The battery and the power tray of a firefighting robot must be held down inside its sealed hull. Please design what they screw to. Two are used, 70 mm either side of the centreline.

Measure y forward from the machine's middle. M8 × 16 screws come down at y −538 and −90 through the 5 mm tray, and at 35 and 445 through the battery's 6 mm feet. The floor is 4 mm mild steel sheet, flat from −595 to 466. It may not be pierced, as the robot stands in water. A cross wall at y −40 leaves an opening 44 wide and 16 high above the floor at each place.

The battery weighs 45 kg and sees jolts of 3 g. We need 120 a year.

The floor must stay whole, so the threads need their own metal above it. The longest screw reaches 16 − 5 = 11 mm below the tray. A bar 12 mm thick takes that without touching the floor, and passes the cross wall's opening with 4 mm to spare.

I use 30 × 12 flat bar in S235, which welds readily to the mild steel floor. It is sawn to 1,050 mm, from y −585 to 465, so both ends stay on the flat. The 30 mm width leaves 7 mm each side in the opening.

Four holes on the midline are tapped M8 right through; the floor closes them below. A 3 g jolt puts 45 × 9.81 × 3 / 4 = 331 N on each battery screw, little for 10 mm of M8 thread.

CAD program (build123d, mm):

```python
"""Floor rail."""

from functools import cache
from build123d import *

RAIL = (30, 12)
RAIL_SPAN = (-585, 465)
TRAY_SCREWS = (-538, -90)
BATTERY_Y = 240
BATTERY_SCREW = 205


@cache
def make_floor_rail():
    with BuildPart() as rail:
        with Locations((0, sum(RAIL_SPAN) / 2, RAIL[1] / 2)):
            Box(RAIL[0], RAIL_SPAN[1] - RAIL_SPAN[0], RAIL[1])
        with Locations(*[(0, y) for y in (*TRAY_SCREWS, BATTERY_Y - BATTERY_SCREW, BATTERY_Y + BATTERY_SCREW)]):
            Hole(8 / 2)
    return rail.part


result = make_floor_rail()
```
